The cover for a small control box on a medical trainer. The box is 46 x 50 mm outside with 2 mm walls and 2.5 mm outer corner radii. Datum: the middle of its open rim, x along the 46 mm side.

Two corner posts at (18, -20) and (-18, 20) have 2.3 mm pilot holes for 2.9 mm tapping screws. They fill about 6.5 mm of their corners, flush with the rim.

The wall at x -23 has a slot, 6 mm wide and centred on y -1.75, open to the rim. A round cable grommet sits in it, the top of its 6 mm neck 5 mm below the rim, and the wall there is 1.5 mm thick. The grommet's 9 mm lips lie on both faces of that wall and reach to 3.5 mm below the rim. Your part must shut the slot above the grommet, so that nobody can reach the wires.

It is opened only for service, and wiped with a damp cloth. 60 a year.

The slot is the awkward feature: it has to be open for the leads and closed afterwards. I give the lid a tongue, 5.4 mm wide, 1.5 mm thick and 5 mm long, that drops into the slot and ends on the grommet. It has 0.3 mm of play on each side.

A tongue, ribs and a plate in one piece suit sintered nylon powder, PA12, which needs no mould at 60 a year and no support under the tongue.

The plate is 2 mm thick and matches the box's outline, with its outer edge rounded by 1.5 mm for wiping. Four ribs, 1.5 mm high, stand 0.3 mm inside the walls and centre the lid. They stop short of the corners, so they clear the screw posts. Two 3.2 mm holes pass the tapping screws, at opposite corners, which is enough to hold so small a lid flat.

The model, in OpenSCAD:

```openscad
// Box lid.

$fn = 96;

CORNER_R = 1.5;
BOX_W = 46;
BOX_H = 50;
BOX_D = 38;
BOX_WALL = 2;
BOX_R = 2.5;
TAPPING_HOLE = 3.2;
LID_SCREWS = [for (k = [-1, 1]) [k * (5 - BOX_W / 2), k * (BOX_H / 2 - 5)]];  // over the box's two corner posts
LID_LIP = 1.5;
LID_PLAY = 0.3;
ENTRY_DEPTH = 30;  // of the grommet's middle, from the outside of the box's floor
ENTRY_WALL = 1.5;
GROMMET_HOLE = 6;
GROMMET_Y = -1.75;
eps = 0.01;

// a round post with its top edge rounded
module corner() {
    rotate_extrude()
        polygon(concat(
            [[0, 0], [BOX_R, 0]],
            [for (i = [0:24]) let (a = i * 90 / 24)
                [BOX_R - CORNER_R + CORNER_R * cos(a), BOX_WALL - CORNER_R + CORNER_R * sin(a)]],
            [[0, BOX_WALL]]
        ));
}

module plate() {
    hull()
        for (x = [-1, 1], y = [-1, 1])
            translate([x * (BOX_W / 2 - BOX_R), y * (BOX_H / 2 - BOX_R), 0])
                corner();
}

// four ribs that centre it between the walls
module ribs() {
    inset = BOX_WALL + LID_PLAY + LID_LIP / 2;
    translate([0, 0, -LID_LIP])
        linear_extrude(LID_LIP + eps)
            for (k = [-1, 1]) {
                translate([k * (BOX_W / 2 - inset), 0])
                    square([LID_LIP, BOX_H / 2], center = true);
                translate([0, k * (BOX_H / 2 - inset)])
                    square([BOX_W / 2, LID_LIP], center = true);
            }
}

// the tongue that shuts the grommet's slot
module tongue() {
    width = GROMMET_HOLE - 2 * LID_PLAY;
    depth = BOX_D - ENTRY_DEPTH - GROMMET_HOLE / 2;
    translate([-BOX_W / 2, GROMMET_Y - width / 2, -depth])
        cube([ENTRY_WALL, width, depth + eps]);
}

difference() {
    union() {
        plate();
        ribs();
        tongue();
    }
    for (p = LID_SCREWS)
        translate([p[0], p[1], -eps])
            cylinder(h = BOX_WALL + 2 * eps, d = TAPPING_HOLE);
}
```
